In each pole of a 63 A switch, two contact bars must turn through 50° together, insulated from their drive, and float 0.9 mm back and 0.5 mm forward to settle on fixed blades that begin 12 mm from the axis; the carrier for them is needed 160,000 times a year. Forward of the mounting face, the bars, 7 x 2 mm with a 2.2 mm central hole, start at 21.6 and 26 mm, and a spring of 5.8 mm diameter pushes the rear one forward but lets it yield 1 mm; a plug, welded in by its 6.5 mm spigot, closes the spring's space from 11.2 to 13.5 mm, and its pin, which tapers from 2.25 to 2 mm, passes through both bars and locates them. A cover at 33 mm has a 16.25 mm bearing, through which a drive ring that does not float reaches from 36.6 back to 30.6 mm with six ribs, 2.6 mm wide and 12.4 mm over their tips on a 7 mm core, all measured at 36.6 mm and tapering 1.5° a side toward the back, bringing up to 7.5 N m when a contact has welded.

The hardest duty is 7.5 N m against a welded contact. It enters through a six-ribbed socket, at about 7,500 / (6 x 4.85) = 260 N a rib, and leaves through two windows that hold the bars over 16 mm, with a couple of 7,500 / 16 = 470 N. The socket's floor lies 0.5 mm behind the ribs, so the rotor can float while the ring stays in place.

The front window fits its bar closely; the rear one leaves 1.1 mm behind the bar for its lift. The body round them is 12 x 16 mm with rounded corners, which sweep 9.2 mm and clear the blades. A 16 mm journal runs in the cover, and a 17.6 mm head behind it limits the forward float. The spring sits in a 6.4 mm bore.

PA6-GF30 V0 insulates, and is stiff enough to serve as its own bearing. The part is moulded along its axis, with two slides for the windows; at this number they pay.

The part in FreeCAD (millimetres):

```python
"""Rotor."""

import math

import FreeCAD as App
import Part
from FreeCAD import Vector

WALL = 2
DRAFT = 0.5
CAST_DRAFT = 1.5
GAP = 0.1
ROOT_R = 0.8
BASE_Z = 33
BLADE_Z = 23
BLADE_T = 3
BAR_W = 7
BAR_T = 2
BAR_HOLE = 2.2
BAR_LIFT, BAR_TRAVEL = 0.6, 1  # the blades part the bars so far; the rear bar has room for more
FLOAT_FORWARD = 0.5
REAR_BAR_Z, FRONT_BAR_Z = BLADE_Z - BAR_T + BAR_LIFT, BLADE_Z + BLADE_T
JOURNAL_D = 16
ROTOR_Z = 11.2
ROTOR_BORE = 6.4
BARREL_X, BARREL_Y, BARREL_Z, ROTOR_STEM_D, ROTOR_HEAD_D = 6, 8, (19, 29), 10, 17.6
PLUG_Z = 13.5
SPLINE_D, SPLINE_ROOT_D, SPLINE_W, SPLINE_RIBS, SPLINE_L, SPLINE_PLAY = 12.4, 7, 2.6, 6, 6, 0.05  # of the drive ring, in the rotor
RING_Z = 36.6
RING_ROOT_R = 0.3

ORIGIN, X_AXIS, Z_AXIS = Vector(0, 0, 0), Vector(1, 0, 0), Vector(0, 0, 1)


def cylinder(d, start, end):
    return Part.makeCylinder(d / 2, end - start, Vector(0, 0, start))


def tapered_disc(d, root, tip, draft=DRAFT):
    """Drafted disc: full diameter at its root, narrower toward its tip."""
    length = abs(tip - root)
    tip_radius = d / 2 - length * math.tan(math.radians(draft))
    return Part.makeCone(d / 2, tip_radius, length, Vector(0, 0, root), Vector(0, 0, 1 if tip > root else -1))


def tapered_block(x0, x1, z0, z1, length, draft=DRAFT, r=0):
    """Drafted block along +y: full size at y = 0, narrower toward its tip; r rounds its corners."""
    inset = length * math.tan(math.radians(draft))
    body = Part.makeWedge(x0, 0, z0, z0 + inset, x0 + inset,
                          x1, length, z1, z1 - inset, x1 - inset)
    if r:
        corners = [e for e in body.Edges if abs(e.CenterOfMass.y - length / 2) < 1e-3]
        body = body.makeFillet(r, corners)
    return body


def tapered_down(width, height, root, tip, draft=DRAFT, r=0):
    """Centred drafted block from its root down to its tip."""
    body = tapered_block(-width / 2, width / 2, -height / 2, height / 2, root - tip, draft, r)
    return body.rotated(ORIGIN, X_AXIS, -90).translated(Vector(0, 0, root))


def bar_windows():
    """Both halves of the rotor's two windows; the rear bar has room to lift."""
    x = BAR_W / 2 + 0.15
    mouth = BARREL_Y + GAP
    windows = []
    for z, room in ((REAR_BAR_Z, BAR_TRAVEL + GAP), (FRONT_BAR_Z, 0.17)):
        half = tapered_block(-x, x, z - room, z + BAR_T + 0.07, mouth).translated(Vector(0, -mouth, 0))
        windows += [half, half.rotated(ORIGIN, Z_AXIS, 180)]
    return windows


def spline(root, length, play=0.0):
    core = tapered_disc(SPLINE_ROOT_D + 2 * play, root, root - length, CAST_DRAFT)
    rib = tapered_down(SPLINE_W + 2 * play, SPLINE_D + 2 * play, root, root - length, CAST_DRAFT, r=ROOT_R)
    count = SPLINE_RIBS // 2
    ribs = [rib.rotated(ORIGIN, Z_AXIS, i * 180 / count) for i in range(count)]
    return core.multiFuse(ribs).removeSplitter()


(rear, front), shoulder = BARREL_Z, BASE_Z - FLOAT_FORWARD
rotor = tapered_down(2 * BARREL_X, 2 * BARREL_Y, front, rear, r=WALL)
rotor = rotor.multiFuse([
    tapered_disc(ROTOR_STEM_D, rear, ROTOR_Z),
    tapered_disc(ROTOR_HEAD_D, front, shoulder),
    cylinder(JOURNAL_D, shoulder, RING_Z - FLOAT_FORWARD - RING_ROOT_R / 2),
]).removeSplitter()

cutters = [
    spline(RING_Z, SPLINE_L + FLOAT_FORWARD, SPLINE_PLAY),
    cylinder(ROTOR_BORE, ROTOR_Z, PLUG_Z),
    tapered_disc(ROTOR_BORE, PLUG_Z, REAR_BAR_Z),
    cylinder(BAR_HOLE, REAR_BAR_Z, FRONT_BAR_Z),
] + bar_windows()
for cutter in cutters:
    rotor = rotor.cut(cutter)

result = rotor.removeSplitter()
Part.show(result)
```
